- Holds a lithium battery pack down on a flat metal deck inside a table, also when the table is carried or laid on its side.
- Pack: 56 mm wide, 68 mm long, 19 mm high, 150 g, its long upper edges well rounded. It must not be crushed or chafed.
- A foam pad, 30 mm across the pack, 20 mm along it and 2 mm thick, has adhesive on both faces. It sticks to the pack's top and to this part, and should be pressed by about 0.6 mm.
- Two M3 threads in the deck, 39.5 mm either side of the pack's middle.
- A moving beam sweeps over the pack, its underside 25 mm above the deck.
- The pack is changed after some years, with a hex key.
- 500 wanted a year.

The beam leaves 25 mm, and pack and pressed foam take 20.4 mm. That leaves room for thin metal but not for a screw on top, so the strap is a hat with its feet on the deck. In 2 mm sheet its top lies at 22.4 mm, 2.6 mm under the beam.

I laser-cut it from 5052-H32, which bends well at a 2 mm inside radius, and tumble it so that no burr can scratch the pack. The clear span is 58 mm, 1 mm more than the pack on each side. The clear height is what sets the foam's squeeze: the feet meet the deck before the pack can be crushed, however hard the screws are turned.

The strap is 24 mm wide and covers the foam. It is open at both ends of the pack, so it is the foam, stuck to pack and strap, that keeps the pack from sliding out lengthwise when the table lies on its side. The pack's 1.5 N puts only 0.0025 N/mm² on the foam's 600 mm². Its feet reach 46 mm from the middle, so the screw heads sit on flat metal, clear of the bends. The holes are slots, 1 mm longer than wide, to take up the spread of the bends.

CAD program (CadQuery, mm):

```python
"""Pack strap."""

import math
import cadquery as cq

SLOT_W = 3.6
TENSION = 1
BRACKET_T, BEND_R = 2, 2
PACK = (56, 68, 19)
PACK_FOAM = (30, 20, 2)
PACK_SQUEEZE = 0.6
PACK_STRAP, PACK_STRAP_SCREW_AT = (58, PACK[2] + PACK_FOAM[2] - PACK_SQUEEZE, 46, 24), 39.5


def hat(span, high, reach, wide):
    """A strip bent to a hat, its feet on z = 0 and along x."""
    wall, t = span / 2, BRACKET_T
    half = [(wall, high), (wall, 0), (reach, 0), (reach, t), (wall + t, t), (wall + t, high + t)]
    strip = (
        cq.Workplane("XZ")
        .polyline(half + [(-x, z) for x, z in half[::-1]])
        .close()
        .extrude(wide / 2, both=True)
    )
    for bends, r in (([half[0], half[4]], BEND_R), ([half[1], half[5]], BEND_R + t)):
        strip = (
            strip.edges("|Y")
            .filter(lambda e: any(math.dist((abs(e.Center().x), e.Center().z), p) < 0.01 for p in bends))
            .fillet(r)
        )
    return strip.edges("|Z").edges("<X or >X").fillet(BEND_R)


slots = (
    cq.Workplane("XY")
    .pushPoints([(-PACK_STRAP_SCREW_AT, 0), (PACK_STRAP_SCREW_AT, 0)])
    .slot2D(TENSION + SLOT_W, SLOT_W)
    .extrude(BRACKET_T)
)
strap = hat(*PACK_STRAP).cut(slots)

result = strap
```
